- Top half of an audio interface's case; 30,000 a year, indoors. Millimetres from the product's middle (x right, y back) and the table (z).
- Lower shell: seam z 26 front, 20.5 rear (y ±34), 32.5 ends (x ±63); at the rear a lip rises 1.5 above the seam, in the wall's inner half; 2.9 screws rise at (-52,10.5), (52,10.5), (52,-21.5) from z 25.4.
- Control board: top z 30.5; 2.2 screws at (-55.5,27.7), (-30,12), (11.5,12), (55.5,26.6), (55.5,-27.4); 30 N knob push.
- Knobs: skirts z 41, hubs 8.6, at x -40/-20/0/20, y 2.5 and (43,15), (43,-10.5).
- Light pipes: 1.74 necks, (-8,-3) from the first four knobs; (-48,28.5).
- Sliders, 3 travel: deck (-40,17.5); rear edge x 41.5, 12.4 wide; ends z 32.5, y 2.5/18.5, right also -13.5.
- Sockets: 21.6, z 26, x -46/-22.4/1.2/24.8; screws (-9.5,+10) on the last three.
- Headphone surround: 9x25.6, x 45.3, z 24.3.
- Rear: 9 bushes, x 24/40.5, z 20.5; their jacks' bodies top out at z 26, over a lower-shell post at (32.25,15); USB plugs 12.35x6.5, x -32/-14, z 32.1.
- End frames: 12-wide hooks, z 42; 30 N.

The knobs turn just above this piece, so the deck's height comes first. Its top is at 40.5 mm, 0.5 mm under the knobs' skirts. It is 2 mm thick and sweeps up at each end to meet the frames. ABS, injection moulded, gives the bosses, ribs and openings in one shot.

The control board hangs from five 4.6 mm bosses, so a push on a knob ends in the deck and not in solder. Three 5.8 mm bosses reach down for the case screws. Knob holes are 9.6 mm, 0.5 mm clear of the hubs all round. Light-pipe holes are 1.7 mm, so the 1.74 mm necks press in.

The end sliders' slots and the rear jacks' holes lie on the seam and need no slide. The USB windows, 13 x 7 mm, and the socket screws' holes do. Each 1.6 mm end wall is notched at the top for a frame's hook, and two 1 mm gussets back the left wall where no slider runs.

The model, in FreeCAD:

```python
"""Upper shell."""

import math
import FreeCAD as App
import Part
from FreeCAD import Vector

HALF_WIDTH, HALF_DEPTH, HEIGHT = 64.5, 34, 46
WALL, DRAFT, SHUT_OFF = 2, 1, 3
PLAY, FLOAT = 0.1, 0.3  # between mouldings, and between a moulding and what the boards place
LEAN = math.tan(math.radians(DRAFT))
BELLY, DECK = 8.5, 40.5
CEILING = DECK - WALL
FRONT_SEAM, END_SEAM = 26, 32.5
REAR_SEAM, LIP = 20.5, 1.5
CORNER_R, EDGE_R = 6.5, 2
SWEEP_X, SWEEP_ANGLE, SWEEP_R = 54, 47, 5
CHEEK_X, CHEEK_Z, CHEEK_R, RIDGE_X = 51.4, 34, 8, 61.1  # the line on which shells and frames meet
END_X, END_WALL, END_HALF, END_TOP = 63, 1.6, 31.5, 44.2
PANEL_LINES, PANEL_LINE = (9.4, 38.8), (0.3, 0.1)  # the fine lines that bound the front panel: heights, width and depth
WINDOW_Z = (11.3, 42)
COLUMNS, COLUMN_D, COLUMN_Z = [(-52, 10.5), (52, 10.5), (52, -21.5)], 5.8, 25.4
HOOK_W = 12
GUSSETS, GUSSET_T = (-21, -12), 1  # back the left end wall where no slider does
SCREW_CLEAR = 3.2
SCREW_PILOT = 2.3
COMBO_PITCH = 23.6
COMBO_D = 21.6
COMBO_X = [-46 + k * COMBO_PITCH for k in range(4)]
EARS = [(-9.5, 10), (9.5, -10)]
EAR_Y = -31.8
PHONE_X = 45.3
SURROUND_W, SURROUND_H, SURROUND_Z = 9, 25.6, 24.3
MONITOR_X, MONITOR_Y, MONITOR_NOSE, MONITOR_BODY = (24, 40.5), 31.9, 9, (15, 23.5, 12.5)
JACK_STOP_AT, JACK_STOP = (sum(MONITOR_X) / 2, 15), (5, 1.2)  # a rib from the deck holds both jacks' inner ends down on a post
USB_X = (-32, -14)
USB_Z = 32.1
USB_WINDOW = (13, 7)
GAIN_AT = [(-40 + 20 * k, 2.5) for k in range(4)]
OUTPUT_AT = [(43, 15), (43, -10.5)]
HUB_D = 8.6
LAMP_AT = [(x - 8, y - 3) for x, y in GAIN_AT] + [(-48, 28.5)]
LAMP_D = 1.5
STROKE = 3
SLOT = (8.5, 4.8)
CAP_X = 61.25
LEFT_SLIDERS = {"battery": 18.5, "phantom": 2.5}
RIGHT_SLIDERS = {"link": -13.5, "loopback": 2.5, "monitor": 18.5}
GUITAR_AT = (-40, 17.5)
MODE_X = 41.5
MODE_Y = 30.5
MODE_PLATE = 12.4
MODE_SILL = 34
INPUT_Z = 13.5
CONTROL_Z = 30.5
BOARD_SCREWS = [(-55.5, 27.7), (-30, 12), (11.5, 12), (55.5, 26.6), (55.5, -27.4)]
BOSS_D = 4.6
BOSS_PILOT = 1.75
FAR = 100  # reach of a cut that runs right out

X, Y, Z = Vector(1, 0, 0), Vector(0, 1, 0), Vector(0, 0, 1)
PLANES = {"XY": (X, Y, Z), "XZ": (X, Z, Y), "YZ": (Y, Z, X)}  # the directions of u, v and depth


def outline(plane, corners, level=0):
    """A flat figure through corners (u, v), or (u, v, radius) where they are rounded."""
    along, up, through = PLANES[plane]
    points = [along * c[0] + up * c[1] + through * level for c in corners]
    stops = []
    for k, (u, v, *radius) in enumerate(corners):
        at = points[k]
        if not radius:
            stops.append([at])
            continue
        r = radius[0]
        back = (points[k - 1] - at).normalize()
        onward = (points[(k + 1) % len(points)] - at).normalize()
        half = back.getAngle(onward) / 2
        reach = r / math.tan(half)
        middle = (back + onward).normalize() * (r / math.sin(half) - r)
        stops.append([at + back * reach, at + middle, at + onward * reach])
    edges = []
    for k, stop in enumerate(stops):
        last = stops[k - 1][-1]
        if last.distanceToPoint(stop[0]) > 1e-6:
            edges.append(Part.LineSegment(last, stop[0]).toShape())
        if len(stop) == 3:
            edges.append(Part.Arc(*stop).toShape())
    return Part.Wire(edges)


def rounded(u, v, width, height, radius):
    """The corners of a rounded rectangle about (u, v)."""
    return [(u + i * width / 2, v + j * height / 2, radius) for i, j in ((-1, -1), (1, -1), (1, 1), (-1, 1))]


def extrusion(plane, corners, start, length):
    """The outline at start, extruded to one side."""
    return Part.Face(outline(plane, corners, start)).extrude(PLANES[plane][2] * length)


def prism(plane, corners, half):
    """The outline on that plane, extruded to both sides."""
    return extrusion(plane, corners, -half, 2 * half)


def tapered(at, length, width, height, angle):
    """A drafted block that rises from at, or hangs from it if height is negative."""
    less = abs(height) * math.tan(math.radians(angle))
    along, across = (
        prism(plane, [(-half, 0), (half, 0), (half - less, height), (less - half, height)], FAR)
        for plane, half in (("XZ", length / 2), ("YZ", width / 2))
    )
    return along.common(across).translated(Vector(*at))


def front(z, inset=0):
    """A point of the front wall's section, which leans in from its seam."""
    return -HALF_DEPTH + inset + LEAN * abs(z - FRONT_SEAM), z


def rear(z, inset=0):
    return HALF_DEPTH - inset - LEAN * abs(z - REAR_SEAM), z


def end_section(z, *radius):
    """An end wall's outline from its seam to z."""
    half = END_HALF - math.tan(math.radians(SHUT_OFF)) * abs(z - END_SEAM)
    return [(-END_HALF, END_SEAM), (END_HALF, END_SEAM), (half, z, *radius), (-half, z, *radius)]


def cheek_line():
    """Where the right frame meets the shells, from the belly to the ridge."""
    return [(CHEEK_X - LEAN * (CHEEK_Z - BELLY), BELLY), (CHEEK_X, CHEEK_Z, CHEEK_R), (RIDGE_X, END_TOP)]


def between_frames():
    right = [(cheek_line()[0][0], -FAR), *cheek_line(), (RIDGE_X, FAR)]
    return prism("XZ", right + [(-x, *rest) for x, *rest in right[::-1]], FAR)


def end_walls(z, *radius):
    """Both end walls of one shell, from the seam to z."""
    lean = math.copysign(LEAN, z - END_SEAM)
    section = [(END_X - inset - lean * (h - END_SEAM), h)
               for inset, h in ((0, END_SEAM), (0, z), (END_WALL, z), (END_WALL, END_SEAM))]
    wall = prism("XZ", section, FAR)
    return wall.fuse(wall.mirror(Vector(0, 0, 0), X)).common(prism("YZ", end_section(z, *radius), FAR))


def front_ports():
    y = EAR_Y + 0.5
    ports = [Part.makeCylinder(COMBO_D / 2 + FLOAT, FAR, Vector(x, y, FRONT_SEAM), -Y) for x in COMBO_X]
    ports += [Part.makeCylinder(SCREW_CLEAR / 2, FAR, Vector(x + u, y, FRONT_SEAM + v), -Y) for x in COMBO_X for u, v in EARS]
    width, height = SURROUND_W + 2 * PLAY, SURROUND_H + 2 * PLAY
    ports.append(extrusion("XZ", rounded(PHONE_X, SURROUND_Z, width, height, width / 2), y, -FAR))
    return ports


def seam_ports():
    """Openings that lie half in each shell: the sliders' slots and the monitor jacks."""
    ports = [Part.makeCylinder(MONITOR_NOSE / 2 + FLOAT, FAR, Vector(x, MONITOR_Y, REAR_SEAM), Y) for x in MONITOR_X]
    for side, sliders in ((-1, LEFT_SLIDERS), (1, RIGHT_SLIDERS)):
        for y in sliders.values():
            ports.append(extrusion("YZ", rounded(y, END_SEAM, *SLOT, 2), side * CAP_X, side * FAR))
    return ports


def panel_lines():
    width, depth = PANEL_LINE
    return [prism("YZ", [(y + depth, z), (y - depth, z + width), (y - depth, z - width)], FAR) for y, z in map(front, PANEL_LINES)]


def usb_ports():
    return [extrusion("XZ", rounded(x, USB_Z, *USB_WINDOW, 2.5), HALF_DEPTH - WALL - 0.6, FAR) for x in USB_X]


def mode_notch():
    width = MODE_PLATE + STROKE + FLOAT
    more = (HEIGHT - MODE_SILL) * math.tan(math.radians(2.5))
    sill = outline("XY", rounded(MODE_X, MODE_Y + 5.2, width, 10, 0.6), MODE_SILL)
    top = outline("XY", rounded(MODE_X, MODE_Y + 5.2, width + 2 * more, 10 + 2 * more, 0.6 + more), HEIGHT)
    return Part.makeLoft([sill, top], True, True)


def gusset():
    """Ties the left end wall to the deck, and reaches down behind the lower shell's end wall."""
    wall, foot = END_WALL - END_X, END_SEAM - 2
    rib = prism("XZ", [(wall + 0.2, foot), (wall + 4, foot), (-SWEEP_X + 1, CEILING), (wall + 1, END_TOP - 1), (wall - 0.3, END_TOP - 1),
                       (wall - 0.3, END_SEAM), (wall + 0.15, END_SEAM)], FAR)
    return rib.common(tapered((0, 0, foot), 2 * HALF_WIDTH, GUSSET_T, END_TOP - foot, -0.6))


rise, web = HEIGHT + 2 - DECK, 19.5
crest = SWEEP_X + rise / math.tan(math.radians(SWEEP_ANGLE))
shell = prism("YZ", [
    front(FRONT_SEAM), (*front(HEIGHT), CORNER_R), (*rear(HEIGHT), CORNER_R), rear(REAR_SEAM), rear(REAR_SEAM, WALL / 2),
    rear(REAR_SEAM + LIP + PLAY, WALL / 2), rear(REAR_SEAM + LIP + PLAY, WALL), rear(CEILING, WALL), front(CEILING, WALL), front(FRONT_SEAM, WALL)], END_X)

# the deck, which sweeps up to a ridge at each end
shell = shell.cut(prism("XZ", [(-crest, DECK + rise), (-SWEEP_X, DECK, SWEEP_R), (SWEEP_X, DECK, SWEEP_R), (crest, DECK + rise)], FAR))
deck_edges = [e for e in shell.Edges if e.BoundBox.XLength > SWEEP_X and abs(e.CenterOfMass.z - DECK) < 0.01]
shell = shell.makeFillet(EDGE_R, deck_edges)
shell = shell.common(between_frames())

# the end walls, notched for the frames' hooks, and their webs to the ridges
shell = shell.fuse(
    end_walls(END_TOP, CORNER_R - 2.2).cut(tapered((0, 0, WINDOW_Z[1] - PLAY), 2 * HALF_WIDTH, HOOK_W + 1, 3, -SHUT_OFF))
)
for x in (-(RIDGE_X - 1), RIDGE_X - 1):
    for y in (-(HOOK_W + 2 + web) / 2, (HOOK_W + 2 + web) / 2):
        shell = shell.fuse(Part.makeBox(3.6, web, WALL, Vector(x - 3.6 / 2, y - web / 2, END_TOP - WALL)))
for y in GUSSETS:
    shell = shell.fuse(gusset().translated(Vector(0, y, 0)))
jack_top = INPUT_Z + MONITOR_BODY[2] + PLAY
shell = shell.fuse(tapered((*JACK_STOP_AT, jack_top), *JACK_STOP, CEILING - jack_top, -0.6))

# bosses for the case screws and the control board
for places, foot, d, pilot in ((COLUMNS, COLUMN_Z, COLUMN_D, SCREW_PILOT), (BOARD_SCREWS, CONTROL_Z, BOSS_D, BOSS_PILOT)):
    height = DECK - foot - 0.1
    for x, y in places:
        at = Vector(x, y, foot)
        shell = shell.fuse(Part.makeCone(d / 2, d / 2 + height * math.tan(math.radians(0.6)), height, at))
        shell = shell.cut(Part.makeCone(pilot / 2 + 0.03, pilot / 2 - 0.09, CEILING + 0.5 - foot, at))

for places, r in ((GAIN_AT + OUTPUT_AT, HUB_D / 2 + 0.5), (LAMP_AT, LAMP_D / 2 + PLAY)):
    for x, y in places:
        shell = shell.cut(Part.makeCylinder(r, WALL + 1, Vector(x, y, CEILING)))
shell = shell.cut(extrusion("XY", rounded(*GUITAR_AT, *SLOT, 2), CEILING, WALL + 1))
for opening in (*front_ports(), *seam_ports(), *usb_ports(), mode_notch(), *panel_lines()):
    shell = shell.cut(opening)

result = shell.removeSplitter()
Part.show(result)
```
